The inner half of a servo motor's stator core is a stack 34.3 mm long, and this is one layer of it. It leads the flux of a ten-pole rotor through twelve coils. Dimensions are from the motor's axis.
- The rotor is 20.4 mm across and needs about 0.3 mm of running gap all round.
- Twelve finished coils are pushed on from outside. Each has an opening 2.8 mm wide and lies between radii 11.2 and 15.95 mm.
- An outer ring closes the core afterwards. It has twelve notches, 2.69 mm wide, with floors at radius 16.7 mm, and must grip without play.
- Top speed is 5,000 rpm.
- The twelve poles must keep their places during assembly.
- 392,000 layers a year.

Ten poles at 5,000 rpm reverse the flux at 5 × 5,000/60 = 417 Hz, so I choose thin, low-loss sheet: M270-35A, 0.35 mm. Ninety-eight layers give 34.3 mm. At 392,000 a year a progressive die is the obvious process.

Coils that come from outside need slots open to the outside. The teeth are therefore parallel, 2.7 mm wide, and free at their tips. That passes the coils with 0.05 mm a side and is 0.01 mm tight in the outer ring's notches.

At the bore, 21 mm across, thin bridges of about 0.37 mm join all twelve teeth into one star. They keep the spacing and a round bore without a fixture for each tooth. Some flux leaks through them, so they are kept thin. Shoes 4.2 mm wide at the root of each tooth collect the rotor's flux and stop the coil from sliding inward.

CAD program (CadQuery, mm):

```python
"""Tooth lamination."""

import math
import cadquery as cq

TEETH = 12
SHEET_T = 0.35
STATOR_BORE = 21
TOOTH_W = 2.7
TOOTH_TIP = 16.7
SHOE_BACK, SHOE_W, BRIDGE_R, SLOT_MOUTH = 11.2, 4.2, 10.88, 6  # the mouth in degrees


def polar(radius, angle):
    return radius * math.cos(math.radians(angle)), radius * math.sin(math.radians(angle))


def turned_about(points):
    """The points of one tooth, repeated for all twelve."""
    return [
        polar(math.hypot(x, y), math.degrees(math.atan2(y, x)) + k * 360 / TEETH)
        for k in range(TEETH)
        for x, y in points
    ]


def mirrored(points):
    return [(x, -y) for x, y in points[::-1]] + points


STAR_OUTLINE = turned_about(
    mirrored(
        [
            (TOOTH_TIP, TOOTH_W / 2),
            (SHOE_BACK, TOOTH_W / 2),
            (SHOE_BACK, SHOE_W / 2),
            polar(BRIDGE_R, 180 / TEETH - SLOT_MOUTH / 2),
        ]
    )
)

result = (
    cq.Workplane("XY")
    .polyline(STAR_OUTLINE)
    .close()
    .moveTo(0, 0)
    .circle(STATOR_BORE / 2)
    .extrude(SHEET_T)
)
```
